Dust and splashing water must stay out of the turning seam of a robot joint, which moves at up to 180°/s. This ring stays with the joint's housing, on a seat 113.6 mm in diameter and 2.5 mm wide that ends at a shoulder, and must lightly press a loose plastic slide ring against the neighbour's rim; the slide ring's near face lies 4.7 mm from the shoulder and carries a lip 115.2 mm across and 0.7 mm high. A fitter has to pull it aside by hand, without tools, to reach bolts in the gap, and the yearly need is 7,500.

An elastic band does all of this without a fastener. I mould it in NBR, which bears grease, with a bore of 112 mm. On its 113.6 mm seat it is stretched by 1.4%, enough to grip and little enough to pull aside by hand.

Its free width is 5.3 mm in a space of 4.7. The 0.6 mm of squeeze pushes the slide ring onto the neighbour's rim, so the plastic does the rubbing and the rubber stands still on the housing.

One edge has a rebate 0.7 mm deep and 113.6 mm across, which stretches over the slide ring's lip and keeps that ring central. The section is 2.3 mm thick over the bore. The shape has no undercut that the rubber can't stretch over, so it comes out of a simple compression mould.

The model, in FreeCAD:

```python
"""Large flat ring. Drawn at its free width and bore: it is stretched onto its seat, and presses the slide ring onto the neighbour's rim.
z = 0 is the rebated edge, at the slide ring; the other edge lies against the housing's shoulder."""

import FreeCAD as App
import Part
from FreeCAD import Vector

RING_SEAT, RING_STEP, PALE_RING, RING_LIP, RING_SQUEEZE = 2.5, 1.2, 1.8, 0.4, 0.6
radius, seam = 58, 6.5
ring_stretch = 0.8  # of the flat ring on its seat, on the radius

wide, rebate = seam - PALE_RING + RING_SQUEEZE, RING_SEAT - PALE_RING
bore, lip = radius - RING_STEP - ring_stretch, radius - RING_LIP - ring_stretch

ring = Part.makeCylinder(radius + 0.3, wide)
ring = ring.cut(Part.makeCylinder(bore, wide + 2, Vector(0, 0, -1)))
ring = ring.cut(Part.makeCylinder(lip, rebate + 1, Vector(0, 0, -1)))

result = ring
Part.show(result)
```
